Six M5 screws clamp a live electrode down onto an earthed aluminium plate. Each screw is live too, at about 1 kV peak of RF and the 400 V DC that holds the wafer, and needs insulating from the plate and from fingers.

Take the plate's underside as datum. The plate is 18 thick with a hole of 9.2; above it lies a ceramic disc 10 thick with a hole of 10, then the threaded electrode. The screw comes from below and pulls with 2 kN. Under its head, 8.5 across, are a spring washer and a heavy washer of 15 x 2; head and washers stand 8.4 high together.

Below the plate there is room only between radii 35 and 55 from its axis, and the screws are on radius 45. It is in room air at up to 80 °C, behind a cover that is screwed on from below. Make 180 a year.

PEEK insulates and keeps its strength at 80 °C under steady load. At 180 a year it is turned from rod in two chuckings.

The body is 9 across with a bore of 5.2, which leaves a wall of 1.9 round the screw. It is 27 long and ends 1 short of the electrode, so the clamping force never runs through it lengthways.

The flange is 2.5 thick. The washer of 15 is wider than the plate's hole of 9.2, so the flange is only squeezed between metal faces and not bent into the hole. The area between them is 110 mm², and 2,000 N gives 18 MPa.

A skirt hangs 13 below the flange, with a bore of 15.5 for the washer. It reaches 4.6 past the live head. That does not keep fingers off: a fingertip of 12 enters the bore of 15.5 and touches the head. Only the screwed-on cover does, so RF and DC must be switched off and locked out before it is removed. The skirt's outside of 19 fits the 20 of room.

The part in CadQuery (millimetres):

```python
"""Screw sleeve."""

import cadquery as cq

LEAD_IN = 0.5
INSULATOR_T = 10
TABLE_FLOOR = 18
SLEEVE_HEAD = 2.5
SLEEVE_SKIRT = 13
SLEEVE_D = 9
SLEEVE_BORE = 5.2
SLEEVE_HEAD_D = 19
SKIRT_BORE = 15.5


def make_screw_sleeve():
    """Its flange is only squeezed, between the plate and a washer that is wider than the plate's hole"""
    return (
        cq.Workplane("XY")
        .circle(SLEEVE_HEAD_D / 2)
        .extrude(-SLEEVE_HEAD - SLEEVE_SKIRT)
        .faces(">Z")
        .workplane()
        .circle(SLEEVE_D / 2)
        .extrude(TABLE_FLOOR + INSULATOR_T - 1)
        .faces(">Z")
        .edges()
        .chamfer(LEAD_IN)
        .faces(">Z")
        .workplane()
        .hole(SLEEVE_BORE)
        .faces("<Z")
        .workplane()
        .hole(SKIRT_BORE, SLEEVE_SKIRT)  # the skirt shrouds the live head and washers
    )


result = make_screw_sleeve()
```
